- Sets how deeply a pair of mitre gears meshes in a robot's wrist. It lies between a bearing cartridge's flange and its seat in the housing.
- Datum: the cartridge's axis. The cartridge body is 70 mm across and its flange 106 mm, in a recess of 108 mm.
- Four M6 screws pass through on a 90 mm circle, at 45° to the main axes.
- Gears: 20° pressure angle, 45° pitch cones, wanted backlash 0.12 mm. The nominal gap under the flange is 0.5 mm.
- Casting and machining errors move the gears, so the fitter must be able to correct for them.
- An O-ring elsewhere keeps the oil in.
- 1,800 fitted a year.

A flat ring under the whole flange keeps the cartridge square when its screws are tightened. It takes the flange's 106 mm outside and clears the body with a 70.5 mm bore. Four 6.6 mm holes let the screws through, so it cannot shift.

The nominal thickness is 0.5 mm, which leaves room to correct both ways. Moving one gear along its axis changes the backlash by 2 × tan 20° × sin 45° = 0.51 of the movement. The same outline is therefore also cut from 0.3 to 0.7 mm sheet, which covers about ±0.1 mm of backlash. The fitter measures and picks.

Cold-rolled DC01 has an even thickness, and that is all the part depends on. A laser cuts every thickness from one drawing without tooling. The ring is left bare and oiled, since a coating would add to its thickness.

The part in CadQuery (millimetres):

```python
"""Shim."""

import cadquery as cq

CLEAR = {3: 3.4, 4: 4.5, 5: 5.5, 6: 6.6, 8: 9, 10: 11, 12: 13.5, 16: 17.5, 20: 22, 24: 26}
CARTRIDGE_D = 70
CARTRIDGE_FLANGE = 106
SHIM_T = 0.5

# also cut from 0.3 to 0.7 thick, and picked to give its gears 0.12 of backlash
shim = (
    cq.Workplane("XY")
    .circle(CARTRIDGE_FLANGE / 2)
    .circle((CARTRIDGE_D + 0.5) / 2)
    .polarArray(45, 45, 360, 4)
    .circle(CLEAR[6] / 2)
    .extrude(SHIM_T)
)

result = shim
```
